While two wires are soldered to a small plug, this part presses the plug's shell into its nest with about 5 N. Take the joint as datum: the shell lies in a pocket 8.4 mm wide that runs from 3 to 13.7 mm behind it, and its top is level with the nest's top. The lands beside the pocket are 0.6 mm lower. The nest's rear face is 18 mm behind the joint and has one M3 thread, 7.5 mm below the top. A solder needle comes down to 3 mm above the nest at 7 mm behind the joint, and stays 6 mm above it at the rear. The plug is pushed in and taken out by hand all day. Quantity: 300 a year.

Low room under the needle and constant use suit a thin leaf spring. It is laser-cut from 0.3 mm stainless 301 spring strip and formed on simple tools, then tumbled.

The leg lies on the nest's rear face under one M3 screw. A 1.6 mm bend of 111 degrees brings the arm forward, sloping down 21 degrees when free and about 16 on the lands, to a rounded heel 6.5 mm behind the joint. The highest point is 2.4 mm above the nest.

At 10 mm wide the heel bridges the 8.4 mm pocket and rests on the lands when no plug is in. The shell then lifts it 0.6 mm. The front lip turns up 25 degrees when free and about 30 on the lands, so the shell slides under it.

At 5 N the bend carries 5 x 11.7 / 0.15 = 390 MPa, which hard 301 strip bears. The force itself is to be tested.

The bend is closed 5 degrees further than the lands let it rest. At 106 degrees the heel would only touch them, and the clip would press with only about 1.9 N. The lever squared, summed along the leg above the screw head, the bend and the arm, is 1370 mm3, so the heel gives 1370 / (190 000 x 0.0225) = 0.32 mm per newton, and the shell lifts it only 0.6 mm. At 111 degrees the free heel lies 0.87 mm below the lands and is sprung up onto them when the clip is fitted, and with the plug in it presses with 1.47 / 0.32 = 4.6 N.

The model, in build123d:

```python
"""Plug clip. Its leg lies on the nest's rear face, and its heel bridges the pocket; drawn free, as it is formed.
Once fitted, its heel is sprung up onto the lands. y = 0 is the joint, and z = 0 the nest's underside, 12 mm below its top."""

import math
from build123d import *

FIXTURE_W = 36
NEST_T = 12
CLIP_W, CLIP_T, CLIP_R, CLIP_SCREW_Z, CLIP_SLOPE, CLIP_LIP, CLIP_LIP_ANGLE = 10, 0.3, 1.6, 4.5, 16, 2, 30
CLIP_Y = 6.5
CLIP_DIP = 0.6
CLIP_SET = 5  # degrees that the bend is closed beyond its rest on the lands, to preload the heel
UP = (0, 0, 1)
RIGHT = (1, 0, 0)
BACK = (0, 1, 0)
CUT, ON_BASE = Mode.SUBTRACT, (Align.CENTER, Align.CENTER, Align.MIN)


def at(x, y, z, way=UP, x_dir=None):
    """A place whose z axis points along way."""
    return Location(Plane((x, y, z), x_dir=x_dir or (BACK if abs(Vector(way).X) > 0.9 else RIGHT), z_dir=way))


def rods(points, way, d, length, mode=Mode.ADD):
    with Locations(*[at(*p, way) for p in points]):
        Cylinder(d / 2, length, align=ON_BASE, mode=mode)


def drilled(points, way, d, depth, lead_in=0):
    rods(points, way, d, depth, CUT)
    if lead_in:
        with Locations(*[at(*p, way) for p in points]):
            Cone(d / 2 + lead_in, d / 2, lead_in, align=ON_BASE, mode=CUT)


slope, wall, outside = math.radians(CLIP_SLOPE), FIXTURE_W / 2, CLIP_R + CLIP_T
arm = (wall - CLIP_R - CLIP_Y - (CLIP_R + outside) * math.sin(slope)) / math.cos(slope)
shoulder = NEST_T - CLIP_DIP + outside + arm * math.sin(slope) - (CLIP_R + outside) * math.cos(slope)
with BuildPart() as clip:
    with BuildSketch(Plane.YZ):
        with BuildLine():
            leg = Line((wall, 0.5), (wall, shoulder))
            bow = JernArc(leg @ 1, leg % 1, CLIP_R, 90 + CLIP_SLOPE + CLIP_SET)
            reach = PolarLine(bow @ 1, arm, direction=bow % 1)
            heel = JernArc(reach @ 1, reach % 1, outside, -CLIP_SLOPE - CLIP_LIP_ANGLE)
            PolarLine(heel @ 1, CLIP_LIP, direction=heel % 1)
            offset(amount=CLIP_T, side=Side.RIGHT)
        make_face()
    extrude(amount=CLIP_W / 2, both=True)
    drilled([(0, wall, CLIP_SCREW_Z)], BACK, 3.2, CLIP_T)

result = clip.part
```
